- Stiffens a shelf on the side of a fan duct, where a hydraulic cylinder pushes up to tilt the whole barrel.
- Datum: the duct's axis.
- Duct: 5 mm mild steel. Its outer radius is 420.6 mm at this part, and narrows forward by 3.3°.
- Shelf: 10 mm plate, its upper face level with the axis, its outer edge 555 mm out. This part stands on that face, square to the axis.
- Inside the duct, a rib backs the wall at the same place, up to 28° above the shelf.
- Cylinder: it pushes on the shelf from below, 515 mm out, with 20 kN. With the barrel at its lowest, it leans 39.5° to the rear from square to the shelf. Its pin lies 60 mm below the middle of the shelf's thickness and 31 mm forward of this part's middle. A second such part stands 72 mm further forward.
- Outdoors, in spray.
- One on each side of the barrel: 60 a year.

The load is worst with the barrel at its lowest. The cylinder then pushes with 15.4 kN square to the shelf and 12.7 kN rearward, which tips the pin's lugs up against this part. It takes (15.4 × 41 + 12.7 × 60) / 72 = 19.4 kN, and the second one is pulled down by 4.

The push of 19.4 kN acts 94 mm outside the duct, so the bending is nil near the shelf's edge and greatest at the wall: 1.83 kN·m. The plate follows that. It is 12 mm high at its outer end and rises to about 95 at the duct.

At 8 mm thick, the root alone has a modulus of 8 × 95² / 6 = 12,000 mm³, which gives 152 MPa without counting the shelf. Mild steel S235, which yields at 235, is enough, and welds to the duct without fuss.

The inner edge is an arc of the duct's own radius, up to 13° above the shelf. The weld therefore spreads the load along the wall, within the reach of the rib behind it. Over 8 mm the duct narrows by only 0.5, which the weld fills, so the laser's square edge needs no bevel. The outer end stops 10 mm short of the shelf's edge to leave room for a weld.

The model, in build123d:

```python
"""Rear shelf gusset."""

from math import atan2, cos, degrees, dist, radians, sin, tan
from build123d import *

DUCT_R, DUCT_T, DUCT_Z = (443, 390), 5, (-255, 664)
DUCT_TAPER = degrees(atan2(DUCT_R[0] - DUCT_R[1], DUCT_Z[1] - DUCT_Z[0]))
SADDLE_T = 8
SHELF_X = 555
GUSSETS_Z = (220, 292)


def polar(r, angle, centre=(0, 0)):
    return centre[0] + r * cos(radians(angle)), centre[1] + r * sin(radians(angle))


def outline(*corners):
    """A face from corners (x, y), rounded corners (x, y, radius) and ("via", x, y) for an arc between its neighbours."""
    stops = []
    for before, corner, after in zip((corners[-1], *corners), corners, (*corners[1:], corners[0])):
        if corner[0] == "via" or len(corner) == 2 or not corner[2]:
            stops.append(corner if corner[0] == "via" else corner[:2])
            continue
        here, r = Vector(*corner[:2]), corner[2]
        back, on = ((Vector(*p[:2]) - here).normalized() for p in (before, after))
        half = radians(back.get_angle(on)) / 2
        start, end, crown = here + back * r / tan(half), here + on * r / tan(half), here + (back + on).normalized() * (r / sin(half) - r)
        stops += [(start.X, start.Y), ("via", crown.X, crown.Y), (end.X, end.Y)]
    edges = []
    for before, stop, after in zip((stops[-1], *stops), stops, (*stops[1:], stops[0])):
        if stop[0] == "via":
            edges.append(Edge.make_three_point_arc(before, stop[1:], after))
        elif after[0] != "via" and dist(stop, after) > 1e-6:
            edges.append(Edge.make_line(stop, after))
    face = Face(Wire(edges))
    return face if face.normal_at().Z > 0 else -face


def duct_r(z, depth=DUCT_T):
    """The duct's radius at a place along the barrel, so deep in its wall."""
    return DUCT_R[0] - (z - DUCT_Z[0]) * tan(radians(DUCT_TAPER)) + depth / cos(radians(DUCT_TAPER))


z = GUSSETS_Z[0]

foot = duct_r(z)
with BuildPart() as part:
    extrude(outline((foot, 0), (SHELF_X - 10, 0), (SHELF_X - 10, 12), polar(foot + 10, 13), polar(foot, 13), ("via", *polar(foot, 7))), SADDLE_T)

result = part.part
```
